Cooling water, 7.6 L/min at up to 6.9 bar and 30 °C on entry, must pass one side of a plasma chamber without a joint on the way. In mm from the gas axis at the unit's underside (x rearward, z up), it comes from a 3/8 inch compression fitting at (156, 48.6, 33.3), facing along x, and leaves into a union at (112, -3, 63.3), facing along y; these take 15 and 18 mm of straight tube. Between them the line lies in straight grooves, 9.6 mm wide, of three cold plates, at y -41.1 from x -90 to 90 and at heights 33.3, 63.3, 118.5, 148.5, 203.7 and 233.7; its bends must stay inside a plate at y -48, a sheet at x -145 and, above z 83, another at x 114. The yearly need is 1,000.

Six straight passes, two ends at right angles and no joint call for one bent tube. Copper bends well, carries heat into the water and suits compression fittings. The size is 3/8 inch with a 0.9 mm wall. At 6.9 bar the wall sees 0.69 × 7.7 / (2 × 0.9) = 3 MPa, and the water runs at 127 cm³/s / 47 mm² = 2.7 m/s.

All bends have a 15 mm radius, so one die makes them. Two pairs of passes, 30 mm apart, are then joined by plain half circles. Every bend lies beyond the grooves, where it is free to take up bending scatter.

The water first follows the lowest pass, climbs at x -136 to the top and works its way down. The shorter links between plates stand at x -123, which leaves 3.5 mm between them and the riser. At the rear the half circles reach x 111.8, about 2 mm short of the sheet.

The straight ends are 29 mm at the fitting and 23 mm at the union, so both nuts and ferrules sit clear of the bends.

CAD program (FreeCAD, mm):

```python
"""Supply tube."""

import math

import FreeCAD as App
import Part
from FreeCAD import Vector

X = Vector(1, 0, 0)
LENGTH, WIDTH, HEIGHT = 438, 241, 267
FRONT = -235.5
REAR, HALF, MID = FRONT + LENGTH, WIDTH / 2, HEIGHT / 2
PORT_Z = 33.3
RETURN_Y = HALF - 32.8
PORT_PITCH = 39.1
MANIFOLD_Y = RETURN_Y - PORT_PITCH / 2
MANIFOLD_T = 28
BOSS_H = 9.5
BOSS_PROUD = 0.5
MANIFOLD_L = MANIFOLD_T + BOSS_H
MANIFOLD_X = REAR + BOSS_PROUD - MANIFOLD_L
FITTING_STOP = 9.5
BLOCK_W = 72
TUBE_D = 9.525
TUBE_WALL = 0.9
TUBE_R = 15
TUBE_SINK = 5.1
OUTER_PASS = MID - PORT_Z
BLOCK_PASS, COLLAR_PASS = OUTER_PASS - 2 * TUBE_R, TUBE_R
RISER_X, JUMPER_X, HAIRPIN_X, CROSS_X, UNION_STOP = -136, -123, 107, 112, 3
SERPENTINE = [(RISER_X, -OUTER_PASS), (RISER_X, OUTER_PASS), (HAIRPIN_X, OUTER_PASS), (HAIRPIN_X, BLOCK_PASS), (JUMPER_X, BLOCK_PASS),
              (JUMPER_X, COLLAR_PASS), (HAIRPIN_X, COLLAR_PASS), (HAIRPIN_X, -COLLAR_PASS), (JUMPER_X, -COLLAR_PASS), (JUMPER_X, -BLOCK_PASS)]


def tube_corners(side):
    """From the manifold through the three plates on that side to the union; every bend lies free, outside them."""
    y, port = side * (BLOCK_W / 2 + TUBE_SINK), MANIFOLD_Y + side * PORT_PITCH / 2
    jog = CROSS_X if side < 0 else HAIRPIN_X
    return ([Vector(MANIFOLD_X - FITTING_STOP, port, PORT_Z), Vector(jog, port, PORT_Z), Vector(jog, y, PORT_Z)]
            + [Vector(x, y, MID + z) for x, z in SERPENTINE]
            + [Vector(CROSS_X, v, MID - BLOCK_PASS) for v in (y, side * UNION_STOP)])


def tube_path(corners, radius):
    """Straights joined by right-angled bends of the given radius."""
    edges = []
    start = corners[0]
    for before, corner, after in zip(corners, corners[1:], corners[2:]):
        back = (before - corner).normalize()
        ahead = (after - corner).normalize()
        bend_start = corner + back * radius
        bend_end = corner + ahead * radius
        bend_mid = corner + (back + ahead) * (radius * (1 - math.sqrt(0.5)))
        if (bend_start - start).Length > 0.01:  # a hairpin has no straight
            edges.append(Part.LineSegment(start, bend_start).toShape())
        edges.append(Part.Arc(bend_start, bend_mid, bend_end).toShape())
        start = bend_end
    edges.append(Part.LineSegment(start, corners[-1]).toShape())
    return Part.Wire(edges)


side = -1

corners = tube_corners(side)
path = tube_path(corners, TUBE_R)


def sweep_circle(radius):
    profile = Part.Wire([Part.Circle(corners[0], X, radius).toShape()])
    return path.makePipeShell([profile], True, False)


tube = sweep_circle(TUBE_D / 2).cut(sweep_circle(TUBE_D / 2 - TUBE_WALL))

result = tube
Part.show(result)
```
